The main switch of a small robot is also its emergency stop. It needs a mount on the lower deck, facing rearward.

Datum: z up from the deck, x rearward from the face on which the switch's rim bears, y 0 at the switch's middle.
- Rocker switch: snaps into a 30 x 11 mm cut-out in a 2 mm panel, long side level, centre at z 16. The rim is 33 x 14 mm. Body and tabs reach 25 mm behind the face.
- Deck holes for M3: x -12, y ±12.
- A second deck lies 45 mm above the first.
- A hurried thumb may press with 20 N.
- The switch must snap in from outside after the mount is fixed.

Dry indoor use, 1,000 a year.

A snap-in switch needs a 2 mm panel, so the whole mount is one angle of 2 mm 5052, laser-cut and bent once. The cut-out is 30.1 x 11.1 mm.

The panel is 38 mm wide and 27 mm high, which leaves a strip of about 4 mm at each end of the cut-out and supports the rim all round. The foot runs forward under the switch for 18 mm. The body's underside is 10.5 mm above the deck, so the foot's screw heads, 4.4 mm high in all, clear it.

The end strips are the weak place. If half of a 20 N press bears on the cut-out's upper edge, it gives 10 x 11 = 110 N mm at the lower edge. A rocker is pressed at one end, so the strip there may take it all. One strip of 4 x 2 mm has a modulus of 2.7 mm³, so the stress is up to about 41 MPa, a quarter of the 160 MPa that 5052-H32 bears before it yields. Free corners are rounded to 3 mm, and the part is anodised black.

The model, in CadQuery:

```python
"""Switch bracket. Foot on z = 0, panel's face on x = 0."""

import cadquery as cq

SHEET = 2
BEND_R = 2
M3_CLEAR = 3.4
SWITCH_H = 16
SWITCH_PANEL = (38, 27)
SWITCH_FOOT = 18
SWITCH_HOLE = (30.1, 11.1)
SWITCH_SCREWS = [(-12, -12), (-12, 12)]

bend = BEND_R + SHEET  # outer radius

result = (
    cq.Workplane("XZ")
    .moveTo(-SWITCH_FOOT, 0)
    .lineTo(-bend, 0)
    .tangentArcPoint((0, bend), relative=False)
    .lineTo(0, SWITCH_PANEL[1])
    .lineTo(-SHEET, SWITCH_PANEL[1])
    .lineTo(-SHEET, bend)
    .tangentArcPoint((-bend, SHEET), relative=False)
    .lineTo(-SWITCH_FOOT, SHEET)
    .close()
    .extrude(SWITCH_PANEL[0] / 2, both=True)
    .edges("(|Z and <X) or (|X and >Z)")
    .fillet(3)
    .cut(cq.Workplane("XY", origin=(0, 0, SWITCH_H)).box(4 * SHEET, *SWITCH_HOLE))
    .cut(cq.Workplane("XY").pushPoints(SWITCH_SCREWS).circle(M3_CLEAR / 2).extrude(SHEET))
)
```
